- First gear of a toy car's drive, fixed on the motor's shaft.
- Datum: the motor's front face, z along the shaft.
- Shaft: 2 mm steel, knurled, ending at z = 9.4. The motor's boss stands up to z = 1.7.
- Mating gear: 44 teeth, module 0.5, 20 degrees, profile shift -0.3, teeth from z = 4.4 to 6.2, axis 15 mm away.
- 11,500 rpm free, both ways; 3.3 mN m at stall. It runs dry and open to dust.
- Fitted on a hand press with the motor already in its holder; it must never slip.
- Needed: 40,000 a year.

A centre distance of 15 mm at module 0.5 means 60 teeth in all, so the pinion has 16. Its profile is shifted +0.3, which cancels the mate's -0.3 and clears the undercut that 16 plain teeth would have. The tip circle comes to 9.3 mm.

At stall the teeth carry 3.3 / 4 = 0.8 N, a few MPa, so strength doesn't decide the material. Acetal runs dry and is quick to mould.

Grip on the shaft matters more. The bore is 1.94 on the 2 mm shaft, with 2.5 mm of plastic round it at the tooth roots. The pinion is 5 mm long, though the mate is only 1.8 wide: it reaches from the mating teeth to the shaft's end, so a flat punch sets it flush without a gauge. Only the inner end has a lead-in.

The model, in FreeCAD:

```python
"""Motor pinion. Its inner end is at z = 0 here, which is z = 4.4 from the motor's front face; z runs outward along the shaft."""

import math
import FreeCAD as App
import Part
from FreeCAD import Vector

LEAD_IN = 0.3  # at bores and shaft ends
PINION_BORE = 1.94
MODULE = 0.5
PRESSURE_ANGLE = 20
SHIFT, BACKLASH = 0.3, 0.1
MOTOR_TEETH = 16
PINION_L = 5


def gear_outline(teeth, shift):
    """Involute teeth, the first one on +X; below the base circle the flanks are radial."""
    pitch_r, angle = MODULE * teeth / 2, math.radians(PRESSURE_ANGLE)
    base_r = pitch_r * math.cos(angle)
    root_r, tip_r = pitch_r + MODULE * (shift - 1.25), pitch_r + MODULE * (shift + 1)
    thickness = MODULE * (math.pi / 2 + 2 * shift * math.tan(angle)) - BACKLASH / 2

    def flank(r, tooth, hand):
        roll = math.acos(min(base_r / r, 1))
        half = thickness / (2 * pitch_r) + math.tan(angle) - angle - math.tan(roll) + roll
        return polar(r, tooth * 360 / teeth + hand * math.degrees(half))

    foot_r = max(base_r, root_r)
    radii = (foot_r, (foot_r + tip_r) / 2, tip_r)
    edges = []
    for k in range(teeth):
        if foot_r > root_r:
            edges.append(Part.makeLine(flank(root_r, k, -1), flank(foot_r, k, -1)))
        edges.append(Part.Arc(*(flank(r, k, -1) for r in radii)).toShape())
        edges.append(Part.Arc(flank(tip_r, k, -1), polar(tip_r, k * 360 / teeth), flank(tip_r, k, 1)).toShape())
        edges.append(Part.Arc(*(flank(r, k, 1) for r in reversed(radii))).toShape())
        if foot_r > root_r:
            edges.append(Part.makeLine(flank(foot_r, k, 1), flank(root_r, k, 1)))
        edges.append(Part.Arc(flank(root_r, k, 1), polar(root_r, (k + 0.5) * 360 / teeth), flank(root_r, k + 1, -1)).toShape())
    return Part.Face(Part.Wire(edges))


def polar(r, degrees):
    return Vector(r * math.cos(math.radians(degrees)), r * math.sin(math.radians(degrees)), 0)


def section(*points):
    """A closed outline through the points, on the XZ plane."""
    corners = [Vector(x, 0, z) for x, z in points]
    return Part.Face(Part.makePolygon(corners + corners[:1]))


def bore_section(d, length):
    """Half section of a bore from z = 0 up, with a lead-in at each open end."""
    r = d / 2
    return section((0, 0), (r + LEAD_IN, 0), (r, LEAD_IN), (r, length - LEAD_IN), (r + LEAD_IN, length), (0, length))


pinion = gear_outline(MOTOR_TEETH, SHIFT).extrude(Vector(0, 0, PINION_L))
bore = bore_section(PINION_BORE, PINION_L + LEAD_IN).revolve(Vector(0, 0, 0), Vector(0, 0, 1), 360)

result = pinion.cut(bore)
Part.show(result)
```
